A suitcase of up to 50 kg hangs from this part, by a closed ring of 2.8 mm wire that must never come off and must swing 20 degrees each way. The part hangs from an M4 nut with a ball face. Measure down from the ball's centre: the nut is 3.3 mm high and its top is at 0.6 mm. Below it come a 4.3 mm hole from 4.2 to 12.2 mm, a 7 mm hole to 14.2 mm, and a plastic bore that narrows to 7.6 mm at its mouth, 36.3 mm down. The part leans up to 1.6 degrees and must not touch the bore then. A circuit board lies 0.5 mm above the centre. The load is 490 N, and 588 N must leave no set. We need 300,000 a year.

Wire forming suits a slim stem with an eye at this volume. The eye's centre lies on the stem's axis, 46.8 mm down, so the pull stays plumb. The wire cranks sideways to get round it and clears the bore's mouth by 1.4 mm when it hangs straight, and by 0.5 mm at its full lean.

In the eye the load acts 3.75 mm off the wire's centre. With 3.6 mm wire that is 490 x 3.75 / 4.58 = 400 MPa, times 1.6 for the curve, plus 48 MPa direct: about 690 MPa. Boron steel 23MnB4, hardened to 44 HRC, yields near 1,200 MPa.

The tip leans in by 10 degrees and leaves about 2 mm, less than the ring's wire. So the ring is threaded on while the hook is soft, the eye is closed, and the pair is hardened and plated together. Within four hours of plating the pair is baked overnight at 200 °C, because hydrogen from the bath can crack steel of 44 HRC under load. The M4 thread is 4.8 mm long, passes right through the nut and stands 0.3 mm proud, clear of the board.

The part in CadQuery (millimetres):

```python
"""Load hook. It hangs by its nut, free to swivel. The 4.3 mm hole ends its swing, so it hangs clear of the plastic bore, which backs it only under a hard side pull.
Z points up, and the ball's centre lies at PIVOT_Z, 9.7 mm below the origin."""

from math import asin, atan2, cos, hypot, radians, sin, sqrt
import cadquery as cq

BEAM_H = 10
THREAD_D = 4
SOCKET_D = 7.3
PLATE_Z = -23.9
PLATE_T = 1.5
BEAM_Z = PLATE_Z + PLATE_T
BEAM_TOP = BEAM_Z + BEAM_H
HOOK_D = 3.6
EYE_R, EYE_Z, CRANK_Z, CRANK_L = 3.75, -56.5, -45, 7.6
TIP_L, TIP_LEAN = 5, 10  # the eye is closed round the ring, to a throat of 2.0
STEM_THREAD_L = 4.8
STEM_PROUD = 0.3
BALL_R = 4.5
NUT_H = 3.3
NUT_LAND = 0.3
PIVOT_Z = BEAM_TOP - SOCKET_D / 2 + BALL_R * sqrt(2)
NUT_TOP = PIVOT_Z - sqrt(BALL_R**2 - (THREAD_D / 2 + NUT_LAND) ** 2) + NUT_H
STEM_TOP = NUT_TOP + STEM_PROUD


def touch(wheel, heading):
    """The point where a straight at this heading touches a wheel; a wheel of negative radius turns clockwise."""
    x, y, r = wheel
    return x + r * sin(heading), y - r * cos(heading)


CRANK_OUT = (EYE_R, CRANK_Z, EYE_R)
CRANK_IN = (0, CRANK_Z - CRANK_L, -EYE_R)
EYE = (0, EYE_Z, -EYE_R)

# headings of the crank's slant and of the tip
slant = atan2(-CRANK_L, -EYE_R) + asin(2 * EYE_R / hypot(EYE_R, CRANK_L))
tip = radians(90 - TIP_LEAN)

path = (
    cq.Workplane("YZ")
    .moveTo(0, STEM_TOP)
    .lineTo(0, CRANK_Z)
    .tangentArcPoint(touch(CRANK_OUT, slant), relative=False)
    .lineTo(*touch(CRANK_IN, slant))
    .tangentArcPoint((EYE_R, CRANK_Z - CRANK_L), relative=False)
    .lineTo(EYE_R, EYE_Z)
    .tangentArcPoint(touch(EYE, tip), relative=False)
    .line(TIP_L * cos(tip), TIP_L * sin(tip))
)

stem = cq.Workplane("XY", origin=(0, 0, STEM_TOP))
thread = stem.circle(THREAD_D / 2).extrude(-STEM_THREAD_L)
hook = cq.Workplane("XY", origin=(0, 0, STEM_TOP)).circle(HOOK_D / 2).sweep(path).union(thread)

result = hook
```
